- The plate holds a buoy's floats from below and carries its keel.
- Datum: the centre of its upper face.
- Above: flat float bottoms, from a radius of 155 to 267 mm. The bore between the floats has a radius of 140 mm at its narrowest.
- Four M10 tie rods at a radius of 197 mm, at 39°, 141°, 219° and 321°. Each pulls 7.5 kN onto a steel sleeve of 25.4 mm outside diameter, which is welded on the upper face.
- Below: a stainless funnel, welded on by a flat rim of 150 mm radius. Its inside curve starts at 137.5 mm.
- An instrument passes down through the middle and must find no ledge.
- Mooring load: 1,250 N, up to 20° off the vertical, acting 834 mm below the plate's underside.
- Constantly in fresh or brackish water.
- 30 a year.

Tilted by 20°, the mooring pull gives 428 N × 0.834 m = 357 N m. The rods stand 153 and 124 mm from the two main axes. In the worst direction, between these axes, one rod takes 357 / 4 × √(1/0.153² + 1/0.124²) = 926 N. With a quarter of the direct pull it comes to about 1,220 N.

I use 4.76 mm sheet in 316, which welds to the funnel and sleeves and resists brackish water. A ring of 170 mm radius carries four arms, 70 mm wide, out to 218 mm. At an arm's root the stress is 1,220 N × 31 mm / 264 mm³, or about 143 MPa, below the steel's yield of about 200 MPa. A full disc would only add weight between the rods.

The 280 mm opening is as wide as the floats' narrowest bore and ends 2.5 mm outside the funnel's curve, so the plate puts no step in the instrument's way. Inner corners have a 15 mm radius to spread the stress. The profile is flat, so laser cutting makes it whole.

The model, in CadQuery:

```python
"""Bottom plate. z = 0 is its underside; the datum, the centre of the upper face, lies at z = STEEL_PLATE."""

import math
import cadquery as cq

STEEL_PLATE = 4.76
TIE_R = 197
TIE_ANGLE = 39
TIE_ANGLES = (TIE_ANGLE, 180 - TIE_ANGLE, 180 + TIE_ANGLE, -TIE_ANGLE)
KEEL_R, KEEL_ARM_W, KEEL_ARM_R, KEEL_BLEND = 170, 70, 218, 15
FUNNEL_R = 134
FUNNEL_BEND = 6


def polar(r, angle):
    return r * math.cos(math.radians(angle)), r * math.sin(math.radians(angle))


arm = (
    cq.Workplane("XY")
    .box(2 * KEEL_ARM_R, KEEL_ARM_W, STEEL_PLATE, centered=(True, True, False))
    .edges("|Z")
    .fillet(KEEL_BLEND)
)

# the disc is turned so that its seam lies within an arm
plate = cq.Workplane("XY").circle(KEEL_R).extrude(STEEL_PLATE).rotate((0, 0, 0), (0, 0, 1), TIE_ANGLE)
for angle in TIE_ANGLES[:2]:
    plate = plate.union(arm.rotate((0, 0, 0), (0, 0, 1), angle))

result = (
    plate.edges("|Z")
    .filter(lambda e: abs(math.hypot(e.Center().x, e.Center().y) - KEEL_R) < 0.01)
    .fillet(KEEL_BLEND)
    .faces(">Z")
    .workplane(origin=(0, 0, 0))
    .hole(2 * (FUNNEL_R + FUNNEL_BEND))
    .pushPoints([polar(TIE_R, a) for a in TIE_ANGLES])
    .hole(11)
)
```
